A parts washer's steel tank stands on four detachable legs. This part joins one leg to the tank's floor.

- Datum: the leg's outer corner, at the underside of the floor.
- The floor is flat 0.9 mm steel. It holds fluid and may not be pierced.
- The leg is a 1.2 mm steel angle that leans outward 2 degrees in both directions. Each face has two M6 screws, 20 and 58 mm from the corner and 18 mm below the floor. They come from outside; their nuts sit inside.
- On an uneven floor two legs may carry everything. The lower shelf is bolted to the legs and loads them directly; the rest, at most 800 N with the working fill and the work shelf in the tank loaded, puts up to 400 N down at this corner.
- Oil, water-based cleaner and knocks; it is coated together with the tank.
- 80,000 a year.

The part needs a flat face against the floor and two faces against the leg, so I fold one blank twice. At 80,000 a year it is pierced and blanked in one stroke from 1.52 mm DC01, then folded.

The top plate reaches 70 mm from the corner both ways. It takes spot welds, which leave the floor unpierced, and the tank's weight presses on the plate instead of pulling at the welds.

Two flanges hang 32 mm down, opened 2 degrees past square to lie flat against the leaning leg. Each has two 7 mm holes for the M6 screws, with 10 mm of metal below them. Shared by four screws, 400 N gives 100 N on 6 x 1.52 mm, about 11 MPa.

A 9 mm notch at the corner keeps the two folds from running into each other.

The model, in OpenSCAD:

```openscad
// Leg bracket.

$fn = 96;
eps = 0.01;

G18 = 1.21;
G16 = 1.52;
M6_HOLE = 7;
SPLAY = 2;
LEAN = tan(SPLAY);
LEG_T = G18 / cos(SPLAY);
RIBS = [20, 58];
BRACKET_W = 70;
BRACKET_H = 32;
BRACKET_NOTCH = 9;
TOP_BOLTS = [for (along = RIBS) [along, 18]];  // from the leg's corner, below the tank

h = G16 / 2;
y = LEG_T + G16 / 2 / cos(SPLAY);

function arc(c, r, from, to, steps = 24) =
    [for (i = [0:steps]) let (a = from + (to - from) * i / steps) c + r * [cos(a), sin(a)]];

// Folded sheet of thickness t: a level flange and a leg that leans by SPLAY.
module section(t) {
    r = 1.5 * t;  // bend radius at the centre line
    turn = 90 - SPLAY;
    bend = [y - h * LEAN + r * tan(turn / 2), -h - r];
    foot = [y - BRACKET_H * LEAN, -BRACKET_H];
    out = t / 2 * [-cos(SPLAY), sin(SPLAY)];
    polygon(concat(
        [[BRACKET_W, -h + t / 2]],
        arc(bend, r + t / 2, 90, 90 + turn),
        [foot + out, foot - out],
        arc(bend, r - t / 2, 90 + turn, 90),
        [[BRACKET_W, -h - t / 2]]
    ));
}

// A hole square to the leg's outer face.
module pierce(along, drop, d, depth = 8) {
    translate([along - drop * LEAN, -drop * LEAN, -drop])
        rotate([90 - SPLAY, 0, 0])
            cylinder(d = d, h = depth, center = true);
}

module side() {
    difference() {
        translate([BRACKET_NOTCH, 0, 0])
            rotate([90, 0, 90])
                linear_extrude(BRACKET_W - BRACKET_NOTCH)
                    section(G16);
        for (bolt = TOP_BOLTS)
            pierce(bolt[0], bolt[1], M6_HOLE);
    }
}

// Two sides, mirrored about the diagonal x = y.
union() {
    side();
    rotate([0, 0, 90])
        mirror([0, 1, 0])
            side();
}
```
